Design one blade for the rotors that turn clockwise, seen from above, on a small folding drone. Two such rotors with two blades each make 1,200,000 a year.

The blade swings on a 3 mm post, 5 mm from the rotor's axis, in a gap 1.8 mm high between hub and cap. Spin throws it outward; for packing it swings back by 90°. Nothing may reach beyond 56 mm from the axis, as the body's nearest corner begins at 58.

One rotor must lift about 0.26 N at 8,000 rpm on 2 mN·m, and 0.41 N at 10,000 rpm on 3.4 mN·m. Blades hit furniture and fingers daily and should bend, not splinter. The shop can't fill blade sections much under 0.7 mm, apart from a fine edge.

Crashes decide the material: polypropylene bends and springs back where a stiffer plastic would snap. The blade is moulded between two halves that meet on a twisted face.

The tip lies 42.5 mm from the pivot, so the rotor measures 95 mm. Seen from above, the blade is widest, 11.5 mm, at mid-length. The outer part moves faster, so the pitch falls from 23° about a third of the way out to 13° at the tip. The section is cambered by 5%, about 0.9 mm thick over most of the span, with a round nose and a 0.25 mm trailing edge. To let the plastic flow it stays full until close to that edge, which costs some efficiency. Lift and torque remain to be tested.

The eye is 1.6 mm thick with a 3.2 mm hole, leaving 0.2 mm of play both ways. At 10,000 rpm the blade pulls with 0.29 g × 25 mm × (1,047 rad/s)² = 8 N. Across 2.4 × 1.6 mm beside the hole that is 2 MPa.

The part in build123d (millimetres):

```python
"""Clockwise blade. The origin is the pivot, 5 mm from the rotor's axis, at half the eye's thickness; +x points to the tip, +z up."""

import math
from build123d import *

DRAFT, RIB_DRAFT = 1.0, 0.6
SIDES = (1, -1)
HAND_DOT = (1.6, 0.3)
BLADE_DOT = 6.5
BLADE_POST = 3
BLADE_EYE = 5.6
BLADE_ROOT = 1.6
BLADE_PLAY = 0.2
BLADE_ROWS = [(4, 1.8, -1.8, 0, 1.3), (6.5, 2.3, -2.9, 9, 1.2), (10, 3.5, -5.1, 21, 1.05), (15.5, 4.5, -6.6, 23, 0.95), (21.5, 4.7, -6.8, 21, 0.9),
              (27.5, 4.4, -6.2, 18, 0.9), (34, 3.7, -5.0, 16, 0.9), (39, 2.6, -3.7, 14, 0.9), (42.5, 0.8, -2.4, 13, 0.85)]
BLADE_CAMBER = 0.05
BLADE_SECTION, BLADE_EDGE = ((0.04, 0.72), (0.14, 0.94), (0.35, 1), (0.65, 0.97), (0.92, 0.8), (1, 0)), 0.25


def lean(height, angle=DRAFT):
    return height * math.tan(math.radians(angle))


def turned(profile, x=0.0, y=0.0):
    """The profile (r, z) revolved about an upright axis."""
    with BuildPart() as solid:
        with BuildSketch(Plane.XZ):
            Polygon(*profile, align=None)
        revolve(axis=Axis.Z)
    return Pos(x, y) * solid.part


def post(x, y, d, root, tip, angle=RIB_DRAFT):
    """A drafted boss, or a cored hole, of diameter d at its tip."""
    return turned([(0, root), (d / 2 + lean(abs(tip - root), angle), root), (d / 2, tip), (0, tip)], x, y)


def camber(lead, trail, pitch):
    """How far the middle of a section stands over its chord; the shank is flat."""
    return BLADE_CAMBER * (lead - trail) * min(pitch / BLADE_ROWS[-1][3], 1)


turn = -1

with BuildPart() as blade:
    for x, lead, trail, pitch, thick in BLADE_ROWS:
        chord, rise = lead - trail, camber(lead, trail, pitch)
        at = lambda u, up: (turn * (lead - u * chord), lean(lead - u * chord, pitch) + 4 * u * (1 - u) * rise + up)
        upper, lower = ([at(u, s * max(share * thick, BLADE_EDGE) / 2) for u, share in BLADE_SECTION] for s in SIDES)
        with BuildSketch(Plane.YZ.offset(x)):
            with BuildLine():
                Spline(*reversed(upper), at(0, 0), *lower)
                Line(lower[-1], upper[-1])
            make_face()
    loft()
    with BuildSketch():
        Circle(BLADE_EYE / 2)
        Rectangle(BLADE_ROWS[0][0] + 0.7, 4.2, align=(Align.MIN, Align.CENTER))
        Circle((BLADE_POST + BLADE_PLAY) / 2, mode=Mode.SUBTRACT)
    extrude(amount=BLADE_ROOT / 2, both=True)
    if turn > 0:
        add(post(BLADE_DOT, 0, HAND_DOT[0], 0.3, BLADE_ROOT / 2 + HAND_DOT[1], 20))

result = blade.part
```
